- Holds up the middle of a circuit board while a placement machine presses parts onto it.
- Datum: the machine's deck, z = 0. The board's underside lies at z = 19.4.
- Stands on a flat aluminium arm, 14 wide and 5 thick, that lies on the deck. The arm has an M4 thread right through it.
- Nothing may touch the deck below the arm, which is shifted by hand.
- Steel rods of 6 mm run past with their middles at z = 12.5. The post may have to stand close beside one.
- Load: up to 35 N downwards if a nozzle is driven too far, perhaps at the edge of the contact face.
- Taken out and put back by hand at each change of board size.
- Four in a machine, 2,400 a year.

Everything here is round, and the thread is used at every board change. The post is therefore turned in one piece from 303 stainless, which cuts freely and needs no plating.

An 8 mm stem stands on the arm and rises 14.4 mm, which brings the top to 5 + 14.4 = 19.4 mm. The shoulder sets the height, so nothing needs adjusting.

The head is 18 mm across, to spread the load under the board and to give fingers a grip. It is 3.5 mm thick, so its underside is at z = 15.9, just above the rods' tops at 15.5. The head can overlap a rod while the stem stands beside it.

The thread ends 4.8 mm below the shoulder, 0.2 mm short of the deck. A 1.1 mm relief behind it lets the shoulder seat fully. The top edge has a 0.5 mm chamfer.

The model, in CadQuery:

```python
"""Support post. Its head carries the board from below. Here z = 0 is the shoulder, on top of the arm, 5 above the deck."""

import cadquery as cq

WORK_H = 21  # board, tapes and bars above the deck
BOARD_T = 1.6
SUPPORT_H = 5
SUPPORT_THREAD = 4.8
SUPPORT_STEM, SUPPORT_HEAD, SUPPORT_RELIEF = 8, (18, 3.5), (3, 1.1)

top = WORK_H - BOARD_T - SUPPORT_H

result = (
    cq.Workplane("XY", origin=(0, 0, -SUPPORT_THREAD))
    .circle(4 / 2)
    .extrude(SUPPORT_THREAD - SUPPORT_RELIEF[1])
    .faces(">Z")
    .workplane()
    .circle(SUPPORT_RELIEF[0] / 2)
    .extrude(SUPPORT_RELIEF[1])
    .faces(">Z")
    .workplane()
    .circle(SUPPORT_STEM / 2)
    .extrude(top - SUPPORT_HEAD[1])
    .faces(">Z")
    .workplane()
    .circle(SUPPORT_HEAD[0] / 2)
    .extrude(SUPPORT_HEAD[1])
    .faces("<Z or >Z")
    .edges()
    .chamfer(0.5)
)
```
